The glass piston of a reagent pump hangs from its knob by this adjuster, which also trims the stroke. One turn should move the piston 1 mm, or 0.2 ml, with a turn available each way.

Take Z 0 at the piston's top end. The piston is a ground tube, 14.9 outside and 7.9 inside, with a round waist 4 wide and 14.3 across at its floor, centred at Z −4. It pushes up with 40 N at worst and pulls down with about 27 N: 20 N of suction and an estimated 7 N of friction.

The knob offers an M20 × 1 thread from Z −1.6 to 6. Below that, a tube of 18.3 bore surrounds the adjuster. Staff turn it from above with a 6 mm hex key, and a locking hexagon of the same size then comes down to Z 0.4.

It stays dry, at 10 to 30 °C. Our works moulds threads of 0.75 mm pitch or more. 8,000 a year.

Glass can't be threaded here, so a PP cap grips the piston's end and carries the thread. It is injection moulded, with two jaws for the M20 × 1 thread. The socket is bored afterwards, because a drafted one would grip only at one end.

The socket is 14.7 mm, 0.2 under the glass, and takes 12 mm of it. A round bead stands 0.15 mm into the socket and lies in the piston's waist, so the piston must spread it before it can pull out. The push goes straight into a 2.9 mm wall above the glass, and the hexagon hole, 6.2 across flats, passes through that wall.

The thread is only 3.5 mm long, from Z −0.6 to 2.9. That leaves 1 mm below it, one turn, before the knob's thread ends. The load on it is low: 40 / (π × 20 × 3.5) = 0.2 MPa. Below the thread the body is at most 17.9 mm across before it is pressed on. The glass stretches the socket by 0.1 mm a side and swells the body by about 0.09 mm, so it clears the tube by about 0.1 mm a side.

The part in CadQuery (millimetres):

```python
"""Adjuster. Screwed down with a 6 mm key, it shortens the stroke.

Z 0 here is its lower end; the piston's top end, the brief's Z 0, is at 13.
"""

import math

import cadquery as cq

TIGHT, SNUG = 0.1, 0.2  # interference of pressed seats: the larger where a face is moulded or extruded, or creeps
FLOOR_Z = 210
ADJUSTER_Z = 309
CORE_TOP = 322
CORE_D = 14.8
JACKET_LENGTH = 60
JACKET_END = 4
CORE_LENGTH, SOCKET_D = CORE_TOP - FLOOR_Z - JACKET_END, CORE_D + TIGHT - SNUG
KEY_DEPTH = 0.4
CORE_KEYS = (JACKET_LENGTH - JACKET_END - 4, CORE_LENGTH - 4)
ADJUSTER_D = 20
ADJUSTER_THREAD = (12.4, 15.9)
HEX = 6


def key_bead(r, z, interference=0):
    """A bead in a bore of radius r, from above; it lies in a waist of the core."""
    crest = (CORE_D - KEY_DEPTH - interference) / 2
    return [(r, z + 1.8), (crest, z + 0.7), (crest, z - 0.7), (r, z - 1.8)]


ADJUSTER_SOCKET = [(SOCKET_D / 2, CORE_TOP - ADJUSTER_Z), *key_bead(SOCKET_D / 2, FLOOR_Z + JACKET_END + CORE_KEYS[1] - ADJUSTER_Z), (SOCKET_D / 2, 1)]

ceiling, (thread, top) = CORE_TOP - ADJUSTER_Z, ADJUSTER_THREAD
adjuster = (
    cq.Workplane("XZ")
    .polyline([(CORE_D / 2 + 0.3, 0), (8.8, 0), (8.95, thread), (ADJUSTER_D / 2, thread), (ADJUSTER_D / 2, top), (0, top), (0, ceiling), *ADJUSTER_SOCKET])
    .close()
    .revolve(360, (0, 0), (0, 1))
)
key = cq.Workplane("XY").workplane(offset=ceiling).polygon(6, (HEX + 0.2) / math.cos(math.pi / 6)).extrude(top)

result = adjuster.cut(key)
```
